A child changes the battery of this toy quadcopter by hand, and your part closes the compartment from below. Yearly need: 100,000.

Datum: floor under the toy's middle, z up, tail to +y.
- Compartment rim: z 22.5, outside 23.3 wide, y -14.15 to 26.65.
- Hinge: a 1.5 x 10 mm pin across the toy at y -16.2, z 21.3, fixed in a lug up to 4.4 wide.
- Toy's belly above the hinge: z 23.2.
- Catch bar at the tail: front face y 29.0, top z 31, behind a slot 4.6 wide.
- Battery: 10 g, 20 x 38 mm, centred at y 6, underside z 22 to 23.
- Soft pad under it: 12 x 20 x 3 mm, to be squeezed to 2 mm at z 22.5.
- Battery leads pass the tail at x ±7.

Keep within z 15 to 33 and ahead of y 35. It must open past 90° with one finger and stay shut when the toy drops 0.8 m. Tools open straight, with side pins allowed.

Hinge ears, dish and latch come as one ABS injection moulding, with 1 mm walls; two side pins form the ears' holes. Those are 1.65 mm, so the door turns freely on the 1.5 mm pin. Left solid, each ear is a lump of about 3 x 3 mm behind its hole, which sinks or holds voids. So each ear has a slot from below, 1.1 mm wide, from 1 mm behind the hole back to the dish's sloping skin, and walls of 1 mm remain.

The dish's floor lies at z 20.5, which squeezes the 3 mm pad to 2 mm. Two ribs beside the pad end at z 21.9, just under the thickest battery. In a hard landing the battery sits down on them, near hinge and latch, and the door sags less.

The latch is an upright arm, 1 mm thick and 7.2 mm wide, clear of the leads. Its barb catches the bar by 0.7 mm. Pressed at the button, 7.4 mm up an arm of 10.6 mm, it strains 3 x 1 x 0.7 / (7.4 x 24.4) = 1.2 %, which ABS stands. The barb's ramp lets the door snap shut.

I estimate that it holds against about 14 N from the battery. A 0.8 m drop may exceed that, so it must be tested.

The part in CadQuery (millimetres):

```python
"""Cell door."""

import math
import cadquery as cq

WALL = 1.0  # dish and ribs
DRAFT = 2
PIN_DRAFT = 1
GAP = 0.1  # between mouldings that meet
SEAM_Z = 31
CELL_L = 38
CELL_W = 20
CELL_T = 7.5
CELL_PLAY = 0.5
BAY_ROOF_Z = SEAM_Z - WALL
CELL_Y, CELL_Z = -13, BAY_ROOF_Z - CELL_T  # front end; underside, level with the bay's rim
BAY_HALF, BAY_END_Y = CELL_W / 2 + CELL_PLAY, CELL_Y + CELL_L + CELL_PLAY
BAY_WALL = 1.15
BAY_BACK_Y = BAY_END_Y + BAY_WALL
PAD_T = 3
PAD_SQUEEZE = 1
DOOR_FLOOR_Z = CELL_Z - PAD_T + PAD_SQUEEZE
DOOR_Z, DOOR_CHINE_Z, DOOR_TOP_Z = DOOR_FLOOR_Z - WALL, 21.7, CELL_Z - GAP
DOOR_SIDE_RUN, DOOR_NOSE_RUN, DOOR_CORNER = 2.3, 4, 2  # the slopes from its chine to its bottom
DOOR_CHINE_LIFT = 0.6  # of the chine inside, in walls
DOOR_RIB_X, DOOR_RIB_PLAY = 7.2, 0.6  # beside the pad, so far under the cell: a hard landing sets the cell on their ends, close to hinge and latch
HINGE_Y = -16.2
KNUCKLE_R = 1.8
LUG_W = 4.4
EAR_W = 3.1
HINGE_Z = DOOR_Z + KNUCKLE_R
HINGE_PIN_D = 1.5
HINGE_PIN_L = 10
HINGE_PLAY = 0.15
LATCH_Y = 28.9
LATCH_T = 1
LATCH_W = 7.2
LATCH_LEAN = 1.5
BARB_W, BARB_OUT, BARB_LAND, BARB_H = 4, 0.8, 0.3, 1.6
BARB_TIP = 0.4  # the ramp runs on over the arm, so that it meets the bar first as the door swings shut
BUTTON_Y, BUTTON_Z, BUTTON_RIB = 31.6, (26.5, 29.2), 1.4


def block(wide, y0, y1, root, tip, x=0):
    """An upright block from y0 to y1, of that size at its tip and drafted from its root."""
    spread = 2 * (tip - root) * math.tan(math.radians(PIN_DRAFT))
    return (
        cq.Workplane("XY", origin=(x, (y0 + y1) / 2, root))
        .rect(wide + spread, y1 - y0 + spread)
        .extrude(tip - root, taper=PIN_DRAFT)
    )


def side_prism(points, wide, x=0, rounds=None):
    """An outline of y and z, drawn out across the body; each corner after the first is blended over the length given for it."""
    corners = [cq.Vector(y, z) for y, z in points]
    rounds = rounds or (0,) * len(corners)
    profile = cq.Workplane("YZ", origin=(x, 0, 0)).moveTo(*points[0])
    for k in range(1, len(corners)):
        corner = corners[k]
        start, end = [
            corner + (o - corner).normalized() * min(rounds[k], 0.4 * (o - corner).Length)
            for o in (corners[k - 1], corners[(k + 1) % len(corners)])
        ]
        profile = profile.lineTo(start.x, start.y)
        if rounds[k]:
            profile = profile.bezier(
                [(corner.x, corner.y), (end.x, end.y)], includeCurrent=True
            )
    return profile.close().extrude(wide / 2, both=True)


def latch_y(z):
    """The back of the latch's arm."""
    return LATCH_Y + (z - SEAM_Z) * math.tan(math.radians(LATCH_LEAN))


def hinge_pin_room(d):
    return (
        cq.Workplane("YZ", origin=(-HINGE_PIN_L, HINGE_Y, HINGE_Z))
        .circle(d / 2)
        .extrude(2 * HINGE_PIN_L)
    )


def door_plan(z, wall=0):
    """The door's outline at that level, so much inside its skin."""
    fall = max(DOOR_CHINE_Z + DOOR_CHINE_LIFT * wall - z, 0) / (DOOR_CHINE_Z - DOOR_Z)
    inset = wall + abs(z - DOOR_CHINE_Z) * math.tan(math.radians(DRAFT)) * (-1 if wall and z > DOOR_CHINE_Z else 1)
    half, front = BAY_HALF + BAY_WALL - inset - fall * DOOR_SIDE_RUN, CELL_Y - BAY_WALL + inset + fall * DOOR_NOSE_RUN
    back = BAY_BACK_Y - inset
    return (
        cq.Sketch()
        .rect(2 * half, back - front)
        .vertices()
        .fillet(DOOR_CORNER * (1 + fall) - wall)
        .reset()
        .moved(cq.Location(cq.Vector(0, (front + back) / 2, z)))
    )


def door_room(wall):
    levels = (DOOR_Z + wall, DOOR_CHINE_Z + DOOR_CHINE_LIFT * wall, DOOR_TOP_Z)
    return (
        cq.Workplane("XY")
        .placeSketch(*[door_plan(z, wall) for z in levels])
        .loft(ruled=True)
    )


def latch_flanks():
    """The room between the latch's drafted sides."""
    y0, y1 = BAY_END_Y - 1, BUTTON_Y + 1
    return (
        cq.Workplane("XY", origin=(0, (y0 + y1) / 2, DOOR_CHINE_Z))
        .rect(LATCH_W, y1 - y0)
        .extrude(BUTTON_Z[1] - DOOR_Z, both=True, taper=PIN_DRAFT)
    )


def latch():
    """The arm on the door's tail, with its barb and the two ribs of its button."""
    barb_z, (low, high) = SEAM_Z + GAP, BUTTON_Z
    tip_z, barb_y = barb_z + BARB_H, LATCH_Y + BARB_OUT
    spring = side_prism(
        [
            (BAY_END_Y, DOOR_Z),
            (latch_y(DOOR_Z), DOOR_Z),
            (latch_y(high), high),
            (latch_y(high) - LATCH_T, high),
            (latch_y(DOOR_FLOOR_Z) - LATCH_T, DOOR_FLOOR_Z),
            (BAY_BACK_Y + GAP, DOOR_FLOOR_Z),
            (BAY_BACK_Y + GAP / 2, DOOR_TOP_Z),
            (BAY_END_Y, DOOR_TOP_Z),
        ],
        2 * LATCH_W,
        rounds=(0, WALL, 0, 0, WALL / 2, WALL / 2, 0, 0),
    )
    for side in (1, -1):
        spring = spring.union(
            side_prism(
                [(latch_y(low), low), (BUTTON_Y, low + WALL), (BUTTON_Y - GAP, high), (latch_y(high), high)],
                LATCH_W / 2,
                x=side * (0.75 * LATCH_W - BUTTON_RIB),
                rounds=(0, 0.4, 0.4, 0),
            )
        )
    barb = side_prism(
        [
            (latch_y(high) - LATCH_T, high),
            (latch_y(high), high),
            (latch_y(barb_z), barb_z),
            (barb_y, barb_z),
            (barb_y, barb_z + BARB_LAND),
            (latch_y(tip_z) - LATCH_T + BARB_TIP, tip_z),
            (latch_y(tip_z) - LATCH_T, tip_z),
        ],
        BARB_W,
    )
    return spring.intersect(latch_flanks()).union(barb)


def make_cell_door():
    door = door_room(0).union(latch())

    # an ear; its square heel stops the open door on the belly
    front, root, neck = HINGE_Y - KNUCKLE_R, CELL_Y + DOOR_NOSE_RUN, HINGE_Y + math.sqrt(KNUCKLE_R ** 2 - (DOOR_TOP_Z - HINGE_Z) ** 2)
    ear = (
        cq.Workplane("YZ", origin=((LUG_W + GAP) / 2, 0, 0))
        .moveTo(front, HINGE_Z)
        .lineTo(front + GAP / 2, DOOR_Z)
        .lineTo(root, DOOR_Z)
        .lineTo(root, DOOR_TOP_Z)
        .lineTo(neck, DOOR_TOP_Z)
        .threePointArc((HINGE_Y, HINGE_Z + KNUCKLE_R), (front, HINGE_Z))
        .close()
        .extrude(EAR_W)
    )

    # each cored from below, behind its hole; the dish closes the slot at its own skin
    slot_front = HINGE_Y + (HINGE_PIN_D + HINGE_PLAY) / 2 + WALL
    ear = ear.cut(
        block(EAR_W - 2 * WALL, slot_front, root + GAP, DOOR_Z - GAP, DOOR_TOP_Z - WALL, x=(LUG_W + GAP + EAR_W) / 2)
    )
    door = door.union(ear).union(ear.mirror("YZ"))
    door = door.cut(door_room(WALL)).cut(hinge_pin_room(HINGE_PIN_D + HINGE_PLAY))

    for side in (1, -1):
        rib = block(WALL, CELL_Y, BAY_BACK_Y, DOOR_Z, CELL_Z - DOOR_RIB_PLAY, x=side * DOOR_RIB_X)
        door = door.union(rib.intersect(door_room(WALL / 2)))
    return door


result = make_cell_door()
```
